Behind the cargo bay of a small cargo aircraft, a wall keeps the fuselage in shape and carries light equipment. 60 are needed each year. Positions are y from the centre line and z from the floor.

- Skin outside: half width 177 at z 495, crown 689, keel 280; 1.2 thick above z 495, 1.5 below. Seam strips run inside it at z 485 to 505.
- The tail's side load twists the fuselage with about 14 N m.
- A parachute shelf 6 thick plugs in from behind at z 510, and an aerial shelf 3 thick from the front at z 655. Both have tongues 20 wide at y ±32. The parachute puts 17 N on this wall.
- On the front face: a radio over y -115 to -35, z 412 to 468, and a rangefinder over y ±18, z 295 to 329.
- Cables pass at y 0, z 498 and z 560, and run down the middle of the wall.
- As light as possible.

The loads are small, so weight and shape decide. A full wall of 3 mm birch plywood holds the skin's outline against twist, bonds well along its edge, and is laser-cut with all its slots in place.

Most of the middle isn't needed. Three 100 mm holes and one of 70 mm take out about 57 g. They are placed round the equipment: the 70 mm hole sits low at y -72 because the radio covers the area above it. The two upper holes stop 22 mm either side of the centre line, which leaves a strip for the cables.

The shelves' slots have 0.1 mm of play all round, so the shelves find their own height and need only glue. Two 22 mm holes pass the cables. Notches at the seam let the strips run through without a break.

CAD program (CadQuery, mm):

```python
"""Bay wall, drawn lying flat: x is the brief's y (left is positive), y is its z from the floor, and the front face is up."""

import math
import cadquery as cq

SIDES = (1, -1)  # left, right
WALL, BELLY_WALL = 1.2, 1.5
PLY = 3
STRIP_T = 1
LAP = 10
BOND = 0.15  # glue line of methacrylate, which fills up to 1 mm; the fillet beside it is not drawn
ROOM = WALL + BOND  # from the outside of a skin to what is bonded in it
HULL_PAST = 5  # a half body runs on past its parting by this much
LEAN = 0.035  # draft at a rim
HULL = [
    (-790, 100, 636, 378, 495, 2.2, 2.2), (-660, 134, 653, 326, 495, 2.3, 2.4), (-490, 174, 685, 283, 495, 2.6, 2.9),
    (-330, 197, 724, 266, 495, 2.9, 3.1), (-200, 207, 741, 261, 495, 3, 3.1), (0, 212, 746, 260, 495, 3, 3.1),
    (180, 212, 749, 260, 495, 3, 3.1), (260, 211, 752, 261, 495, 3, 3.1), (360, 206, 748, 263, 495, 3, 3.1),
    (450, 197, 734, 268, 482, 2.9, 3.1), (545, 185, 708, 276, 467, 2.7, 3.1), (670, 159, 657, 291, 447, 2.5, 3),
    (772, 125, 591, 311, 432, 2.3, 2.7), (844, 88, 524, 337, 420, 2.2, 2.4), (891, 49, 464, 368, 413, 2.1, 2.2),
    (912, 6, 412, 408, 410, 2, 2),
]
WATERLINE = HULL[0][4]
BAY_WALL_X = -472
CHUTE_SHELF_Z = 510
CHUTE_SHELF_T = 6
TAB_W = 20
TAB_Y = 32
AERIAL_SHELF_Z = 655
TAIL_WAY_Z = 498
CHUTE_WAY_Z = 560


def row_at(rows, s):
    """The row at station s, on smooth curves that pass through the given rows and never overshoot them."""
    k = max(0, min(len(rows) - 2, sum(r[0] <= s for r in rows) - 1))
    step = rows[k + 1][0] - rows[k][0]
    t, out = (s - rows[k][0]) / step, []
    for i in range(1, len(rows[0])):
        rates = [(rows[j + 1][i] - rows[j][i]) / (rows[j + 1][0] - rows[j][0]) for j in (max(k - 1, 0), k, min(k + 1, len(rows) - 2))]
        p, q = (2 * a * b / (a + b) if a * b > 0 else 0 for a, b in zip(rates, rates[1:]))
        out.append((1 + 2 * t) * (1 - t) ** 2 * rows[k][i] + t * (1 - t) ** 2 * step * p + t * t * (3 - 2 * t) * rows[k + 1][i] + t * t * (t - 1) * step * q)
    return out


def hull(side, x, t):
    """Point t (0 to 1) of section x of the upper (side 1) or lower (side -1) half of the hull."""
    half, crown, keel, mid, above, below = row_at(HULL, x)
    depth, fullness = (crown - mid, above) if side > 0 else (mid - keel, below)
    c, s = math.cos(math.pi * t), math.sin(math.pi * t)
    r = (abs(c) ** fullness + abs(s) ** fullness) ** (-1 / fullness)
    rise = (depth + HULL_PAST) * s * r
    return cq.Vector(x, side * (half - LEAN * rise) * c * r, mid + side * (rise - HULL_PAST))


def under(side, x, t, depth):
    """The point of section x that lies depth under the skin."""
    along = hull(side, x + 0.2, t) - hull(side, x - 0.2, t)
    around = hull(side, x, min(t + 0.002, 1)) - hull(side, x, max(t - 0.002, 0))
    inward = cq.Vector(1, 0, 0).cross(around).normalized()
    thicker = BELLY_WALL - WALL if side < 0 else 0
    return hull(side, x, t) + inward * ((depth + thicker) * min(math.hypot(1, along.dot(inward) / 0.4), 4))


def solve(rising, low, high):
    """Where a rising function passes zero."""
    for _ in range(22):
        mid = (low + high) / 2
        low, high = (low, mid) if rising(mid) > 0 else (mid, high)
    return low


def beside_seam(side, rim, x, lap, depth):
    """The point of section x that lies depth under the skin and lap from the waterline."""
    t = solve(lambda u: side * (under(side, x, abs(rim - u), depth).z - WATERLINE) - lap, 0, 0.4)
    return under(side, x, abs(rim - t), depth)


def strip_y(x):
    return min(beside_seam(side, rim, x, LAP, ROOM + STRIP_T).y for side, rim in ((1, 0), (-1, 1)))


def ring(x, thickness, depth=ROOM):
    """The two curves, above and below the waterline, of a plate at x that lies depth under the skin."""
    def cut(side, t, station):
        point = under(side, station, t, depth)
        return point.y, point.z

    top, bottom = cut(1, 0.5, x), cut(-1, 0.5, x)
    centre = ((top[0] + bottom[0]) / 2, (top[1] + bottom[1]) / 2)
    return [
        [min((cut(side, 0.02 + 0.96 * k / 24, x + d) for d in (0, thickness)), key=lambda p: math.dist(p, centre)) for k in range(25)]
        for side in (1, -1)
    ]


def tab_slots(wall, z, thickness):
    return (
        wall.pushPoints([(side * TAB_Y, z + thickness / 2) for side in SIDES])
        .rect(TAB_W + 0.2, thickness + 0.2)
        .cutBlind(PLY)
    )


def strip_notches(wall, x, thickness):
    inner, outer = min(strip_y(x), strip_y(x + thickness)) - 0.1, 300
    return (
        wall.pushPoints([(side * (inner + outer) / 2, WATERLINE) for side in SIDES])
        .rect(outer - inner, 2 * (LAP + 0.3))
        .cutBlind(PLY)
    )


upper, lower = ring(BAY_WALL_X, PLY)
wall = (
    cq.Workplane("XY")
    .spline(upper)
    .lineTo(*lower[0])
    .spline(lower)
    .close()
    .extrude(PLY)
)
wall = wall.pushPoints([(-72, 580), (72, 580), (85, 430)]).circle(100 / 2).cutBlind(PLY)
wall = wall.pushPoints([(-72, 360)]).circle(70 / 2).cutBlind(PLY)
wall = wall.pushPoints([(0, TAIL_WAY_Z), (0, CHUTE_WAY_Z)]).circle(22 / 2).cutBlind(PLY)
wall = tab_slots(wall, CHUTE_SHELF_Z, CHUTE_SHELF_T)
wall = tab_slots(wall, AERIAL_SHELF_Z, PLY)
wall = strip_notches(wall, BAY_WALL_X, PLY)

result = wall
```
